When the current fails, a fitter shifts this hydraulic valve by pushing a rod against a small sealed pin in the solenoid's end cap. Design the pin. Positions are from the cap's inner face, outward positive.

- Cap: bore 6.1 mm, opening to 6.7 mm at the inner face; outer face at 19.2 mm. The pin must stay below it and cannot be allowed to come out.
- Armature: its rear face lies at -2.0 mm at rest, in a 16 mm tube, and must be pushed 2 mm further in.
- Seal: O-ring 3.5 x 1.5 mm, FKM, 70 Shore.
- The cap is welded to the tube at 3.2 mm with pin and seal already in place.
- Oil pressure inside: up to 157 bar. The override is used only below 5 bar, with 50 N at most.
- The valve's spring, 9 N at its weakest and 17 N with the armature pushed in, must push the pin back.
- The pin must not draw the armature magnetically.
- Yearly need: 20,000.

At 157 bar the oil pushes the pin outward with 15.7 × 29.2 mm² = 459 N. A head 8 mm across and 1.5 mm thick holds it. It bears on 15 mm² round the cap's bore, at 31 MPa, and leaves 0.5 mm free before the armature.

The shank is 6.05 mm across, so little gap is open to the seal. Its groove is 3.6 mm across and squeezes the ring by (1.5 - 1.25) / 1.5 = 17%. That is deliberately light, so that the spring can push the pin back. For the hand push I count 17 N of spring, about 8 N of seal friction and 15 N from 5 bar, or 40 N in all with no oil flowing; friction and the extra force under flow are to be tested.

The groove begins 11 mm beyond the weld, away from its heat. The tip rests 1.5 mm below the cap's face, where a rod finds it but a knock does not.

Brass turns well from bar, does not rust at the exposed tip and carries no flux behind the armature.

CAD program (build123d, mm):

```python
"""Override pin. z runs outward from the head's inner face, which rests at -1.5 mm from the cap's inner face."""

from build123d import *

UP = (Align.CENTER, Align.CENTER, Align.MIN)
SIDES = (-1, 1)
BODY_L = 70
END = BODY_L / 2
ISO_BOLTS = [(0, 0), (40.5, -0.75), (40.5, 31.75), (0, 31)]
ISO_PORTS = {"P": (21.5, 25.9), "A": (12.7, 15.5), "B": (30.2, 15.5), "T": (21.5, 5.1)}
MID_X, MID_Y = ISO_BOLTS[1][0] / 2, ISO_BOLTS[3][1] / 2
PORTS = {name: (x - MID_X, MID_Y - y) for name, (x, y) in ISO_PORTS.items()}
CENTRE = PORTS["P"][0]  # middle of the valve's spool, in line with port P
SEAT = 22.75
STROKE = 2
STEM_L = 4.5
POLE_SEAT, PLUG_SEAT = [SEAT + s * CENTRE - END for s in SIDES]
LAND = 0.3
COLLAR_L = 1.6
NOSE_L = 1.2
PUSH_L = 29.8
SHIM_T = 0.2
ARMATURE_L = 24
PUSH_Z = POLE_SEAT + STEM_L
ARMATURE_Z = PUSH_Z + PUSH_L + NOSE_L
POLE_Z = ARMATURE_Z - STROKE - SHIM_T
GAP_L = 8
GUIDE_TUBE_L = 21.8
GUIDE_TUBE_Z = POLE_Z + COLLAR_L + GAP_L
CAP_Z = GUIDE_TUBE_Z + GUIDE_TUBE_L
OVERRIDE_D = 6.05
OVERRIDE_SUNK = 1.5
OVERRIDE_HEAD_D, OVERRIDE_HEAD, OVERRIDE_GROOVE_D, OVERRIDE_GROOVE_W, OVERRIDE_GROOVE_Z = 8, 1.5, 3.6, 2, 16  # the ring lies at the far end from the weld
FREE_PLAY = 0.5  # behind the armature, so that the shrinking weld cannot hold the spool off centre
OVERRIDE_Z = ARMATURE_Z + ARMATURE_L + FREE_PLAY
CAP_L = 16
OVERRIDE_L = CAP_Z + CAP_L - OVERRIDE_SUNK - OVERRIDE_Z


def make_ring(outside, bore, length):
    with BuildPart() as ring:
        Cylinder(outside / 2, length, align=UP)
        Hole(bore / 2)
    return ring.part


with BuildPart() as pin:
    Cylinder(OVERRIDE_HEAD_D / 2, OVERRIDE_HEAD, align=UP)
    Cylinder(OVERRIDE_D / 2, OVERRIDE_L, align=UP)
    chamfer(pin.edges().sort_by(Axis.Z)[-1], LAND)
    with Locations((0, 0, OVERRIDE_GROOVE_Z)):
        add(make_ring(OVERRIDE_HEAD_D, OVERRIDE_GROOVE_D, OVERRIDE_GROOVE_W), mode=Mode.SUBTRACT)

result = pin.part
```
